The part carries a 45 g satellite receiver with compass above a drone. It stands in a foot on the deck: bore 8.1 mm, from a seat 8 mm above the deck up to the foot's mouth at 24 mm. The receiver has an 8.1 mm socket, 15 mm deep, and its 60 mm disc begins level with the bottom of that socket.

Next to it a cover rises 154 mm above the deck. The disc must stay at least 50 mm above the cover, and no higher than 250 mm above the deck. A 2.5 mm lead runs down from the receiver to the foot, out of the rain. Crews will bump into it: count on 30 N sideways at 10 mm above the disc's underside. It must not disturb the compass. Yearly need: 150.

Both sockets ask for 8 mm outside, and the lead wants a hollow part, so a plain tube does it all. A length of 207 mm puts the disc 215 mm above the deck, 61 mm over the cover.

The knock bends it most at the foot's mouth: 30 N × 201 mm = 6.0 N m. With a 1.5 mm wall the bore is 5 mm, twice the lead's diameter, and the section modulus is 42.6 mm³, which gives 142 MPa.

I choose 7075-T6 because bumps will not stop at 30 N: it yields at about 105 N, while 6061 would bend at some 58 N. It is also non-magnetic. The tube is sawn to length and anodised. It has no holes or threads, since both ends can be bonded.

The part in build123d (millimetres):

```python
"""Mast. z = 0 is its lower end, on the foot's seat 8 mm above the deck."""

from functools import cache
from build123d import *

ARM_Z = 720
PLATE_T = 2
BODY_GAP = 62
BOTTOM_Z = ARM_Z - BODY_GAP / 2 - PLATE_T
FLOOR_Z = BOTTOM_Z + PLATE_T
DECK_Z = FLOOR_Z + BODY_GAP + PLATE_T
MAST_D = 8
MAST_TOP = 988
Z = Vector(0, 0, 1)
FROM_BASE = (Align.CENTER, Align.CENTER, Align.MIN)
CUT = Mode.SUBTRACT


def on(at, up=Z):
    return Location(Plane(origin=at, z_dir=up))


def rod(d, at, along, length, mode=Mode.ADD):
    with Locations(on(at, along)):
        Cylinder(d / 2, length, align=FROM_BASE, mode=mode)


def hole(d, at, along, depth, mouth=0):
    rod(d, at, along, depth, CUT)
    if mouth:
        with Locations(on(at, along)):
            Cone(d / 2 + mouth, d / 2, mouth, align=FROM_BASE, mode=CUT)


@cache
def make_ring(outside, bore, length):
    """A plain tube that stands on z = 0."""
    with BuildPart() as ring:
        rod(outside, (0, 0, 0), Z, length)
        hole(bore, (0, 0, 0), Z, length)
    return ring.part


MAST_SEAT, MAST_WALL = 8, 1.5
MAST_L = MAST_TOP - 20 - DECK_Z - MAST_SEAT

result = make_ring(MAST_D, MAST_D - 2 * MAST_WALL, MAST_L)
```
